The rear console of a floor scrubber is a steel box with electronics above and an open, wet hose bay below. A floor has to part the two.

Datum: the inner face of the console's front wall, on the centre line.

- The floor's top lies 350 mm above the ground.
- The side walls' inner faces are 156 mm to each side. They meet the front wall in bends of 4 mm inside radius, and end 74 mm behind the datum.
- A removable rear cover closes the box. Its inner face is 97 mm behind the datum, with corners of 17 mm inside radius, and it must slide on freely. Its sides lap outside the console's, with their inner faces 161.5 mm from the centre line.
- The console is 4 mm sheet steel, welded and then powder coated.
- One cable loom passes through a grommet for a 26 mm hole, 40 mm behind the datum and 110 mm to the right.
- A hand may lean on the rear edge with 200 N.

The rear cover comes off, so the floor can't be fixed to it and has to stand out from the front wall. I bend one flange, 25 mm deep, down along that wall and weld it there. A hand's 200 N at the rear edge bends the sheet with 19 Nm; across 303 mm of 4 mm steel that is about 24 MPa.

It is the same 4 mm sheet as the console, so it welds without trouble and is coated together with it.

The gaps are 0.5 mm to the side walls and to the cover's inner face, and 1 mm to the ends of the side walls and to the cover's sides, but wider at the two front corners. The flange is narrower than the floor, ending 4.5 mm short of each side wall, because it would otherwise ride up on the console's bends. The rear corners are rounded to 16 mm; square ones would hit the inside of the cover's corners.

Besides the 26 mm hole for the loom's grommet, splash could get up to the electronics at the floor's corners. The cover's sides lie further out than the console's, so a floor that kept its width of 155.5 mm each side would leave 6 mm open behind the ends of the side walls. From 75 mm behind the datum on, it therefore widens to 160.5 mm each side. At each front corner the narrow flange leaves a slot 4.5 mm wide and about 14 mm long, which must be filled with sealant after coating.

The model, in FreeCAD:

```python
"""Console floor. The origin is on the ground, 330 mm ahead of the brief's datum; +x is the rear, +y the right and +z up."""

import math
import FreeCAD as App
import Part
from FreeCAD import Vector

REAR_X = 326
CONSOLE_X, CONSOLE_Y, BAY_Z = 430, 160, 350
CONSOLE_T = 4
BACK_T = 3
DESK_X = REAR_X + CONSOLE_T
GROMMET_D = 26


def bent_shelf(end, z, drop, wide, t, r):
    """A sheet with its top at z and a flange down at DESK_X, with inside bend radius r."""
    def point(x, height):
        return Vector(x, -wide, height)

    def line(a, b):
        return Part.LineSegment(a, b).toShape()

    outer = r + t
    cx, cz = DESK_X + outer, z - outer
    k = math.sqrt(0.5)
    foot = z - drop
    edges = [
        line(point(end, z), point(cx, z)),
        Part.Arc(point(cx, z), point(cx - outer * k, cz + outer * k), point(DESK_X, cz)).toShape(),
        line(point(DESK_X, cz), point(DESK_X, foot)),
        line(point(DESK_X, foot), point(DESK_X + t, foot)),
        line(point(DESK_X + t, foot), point(DESK_X + t, cz)),
        Part.Arc(point(DESK_X + t, cz), point(cx - r * k, cz + r * k), point(cx, z - t)).toShape(),
        line(point(cx, z - t), point(end, z - t)),
        line(point(end, z - t), point(end, z)),
    ]
    return Part.Face(Part.Wire(edges)).extrude(Vector(0, 2 * wide, 0))


def console_shelf(z):
    """Welded to the console's front wall by its flange, which is narrower to clear the bends; sealant fills the slots that this leaves."""
    end, side = CONSOLE_X - BACK_T - 0.5, CONSOLE_Y - CONSOLE_T - 0.5
    step, wide = DESK_X + 75, CONSOLE_Y + 0.5  # behind the ends of the side walls it widens toward the cover's sides
    sheet = bent_shelf(end, z, 25, wide, CONSOLE_T, CONSOLE_T)

    half = [(0, CONSOLE_T - side), (DESK_X + 12, CONSOLE_T - side), (DESK_X + 16, -side), (step, -side), (step, -wide), (end, -wide)]
    points = [Vector(x, y, 0) for x, y in half] + [Vector(x, -y, 0) for x, y in reversed(half)]
    plan = Part.Face(Part.makePolygon(points + points[:1])).extrude(Vector(0, 0, 1000))
    shelf = sheet.common(plan).removeSplitter().Solids[0]

    # the two upright edges at the rear corners
    corners = [e for e in shelf.Edges if e.CenterOfMass.x > end - 0.01 and e.Length < CONSOLE_T + 0.01]
    return shelf.makeFillet(16, corners)


floor = console_shelf(BAY_Z)
grommet_hole = Part.makeCylinder(GROMMET_D / 2, CONSOLE_T + 2, Vector(370, 110, BAY_Z - CONSOLE_T - 1))

result = floor.cut(grommet_hole)
Part.show(result)
```
